Each of a toy drone's four arms needs a click that holds it open in flight and folded in the pouch, so 2,000,000 rings a year. The ring lies on the flat top of the arm's hinge eye and turns with it about a 3.9 mm post, in a space 1.9 mm high; two slots in the eye, opposite each other, 1.1 mm wide and 1.7 mm deep, run outward from 3.15 to 3.5 mm radius. Fixed ribs, 1.5 mm wide, stand in opposite pairs with their tips at 4.6 mm radius, at right angles to the slots when the arm is 7° short of each end of its 114° or 117° swing, and the hold must beat a rotor reaction of 5 mN m yet yield to a finger.

The spring has to fit in 1.9 mm of height, so I make the ring itself the spring. Nylon PA6 is tough enough to be flexed at every fold and slides well on the ribs.

Two opposite lobes reach 4.95 mm radius, so each must give 0.35 mm to pass a rib tip at 4.6. A solid ring would have to be crushed by that much in the 2.85 mm between bore and lobe tip, 12%. Instead, curved slots free an outer band 0.65 mm thick over 144° behind each lobe, and a slit splits the hub. The whole band then goes oval.

As the lobes go in, the bridges between them move out. Their 1 mm pegs slide in the eye's slots but still turn the ring with the arm.

At rest the lobes still bear on the ribs' flanks and push the arm on to its stop, by an estimated 18 mN m. Break-out is about 37 mN m, more when the nylon is dry. Both figures are for a new ring: its lobes stay bent by about 0.23 mm whether the arm is open or folded, and nylon relaxes under a steady bend. If half the force is left after some months, the push at rest is about 9 mN m, which still beats the rotor's 5. Thickness is 1.8 mm.

The part in CadQuery (millimetres):

```python
"""Detent ring. A ring spring of natural, translucent nylon on an arm's eye. Its hub is split and its pegs slide, so that the whole band goes oval as the lobes pass
their ribs: 0.35 mm at 22 N/mm a lobe in room air. At rest they press the arm onto its stop with 18 mN m when new, and 37 break it out (70 when dry)."""

import math

import cadquery as cq

LEAD_IN = 0.25
EYE_BORE = 4.2
RING_T = 1.8
RING_R = 4.2
LOBE_R = 4.95
LOBE_D = 1.4
LOBE_FILLET = 0.5
PEG_R = 3.15
PEG_D = 1
BAND_T = 0.65
RING_SLOT_W = 0.8
RING_SLOT_TURN = 72
PEG_L = 1.5

slot_r = RING_R - BAND_T - RING_SLOT_W / 2

# Where the fillets between ring and lobes are centred, and where they touch both
lobe_x = LOBE_R - LOBE_D / 2
from_ring = RING_R + LOBE_FILLET
from_lobe = LOBE_D / 2 + LOBE_FILLET
fillet_x = (from_ring**2 - from_lobe**2 + lobe_x**2) / (2 * lobe_x)
fillet_y = math.sqrt(from_ring**2 - fillet_x**2)
rx, ry = fillet_x * RING_R / from_ring, fillet_y * RING_R / from_ring
lx = lobe_x + (fillet_x - lobe_x) * LOBE_D / 2 / from_lobe
ly = fillet_y * LOBE_D / 2 / from_lobe

band = (
    cq.Workplane("XY")
    .moveTo(-rx, ry)
    .threePointArc((0, RING_R), (rx, ry))
    .tangentArcPoint((lx, ly), relative=False)
    .threePointArc((LOBE_R, 0), (lx, -ly))
    .tangentArcPoint((rx, -ry), relative=False)
    .threePointArc((0, -RING_R), (-rx, -ry))
    .tangentArcPoint((-lx, -ly), relative=False)
    .threePointArc((-LOBE_R, 0), (-lx, ly))
    .tangentArcPoint((-rx, ry), relative=False)
    .close()
    .extrude(RING_T)
)

# An arc slot on the right; its twin is on the left
outer_r = slot_r + RING_SLOT_W / 2
inner_r = slot_r - RING_SLOT_W / 2
c = math.cos(math.radians(RING_SLOT_TURN))
s = math.sin(math.radians(RING_SLOT_TURN))
slot = (
    cq.Workplane("XY")
    .moveTo(outer_r * c, -outer_r * s)
    .threePointArc((outer_r, 0), (outer_r * c, outer_r * s))
    .tangentArcPoint((inner_r * c, inner_r * s), relative=False)
    .threePointArc((inner_r, 0), (inner_r * c, -inner_r * s))
    .tangentArcPoint((outer_r * c, -outer_r * s), relative=False)
    .close()
    .extrude(RING_T)
)

pegs = cq.Workplane("XY").pushPoints([(0, PEG_R), (0, -PEG_R)]).circle(PEG_D / 2).extrude(-PEG_L)

ring = (
    band.cut(cq.Workplane("XY").circle(EYE_BORE / 2).extrude(RING_T))
    .cut(slot)
    .cut(slot.mirror("YZ"))
    .cut(cq.Workplane("XY").rect(2 * slot_r, RING_SLOT_W).extrude(RING_T))
    .union(pegs)
    .edges("<Z")
    .chamfer(LEAD_IN)
)

result = ring
```
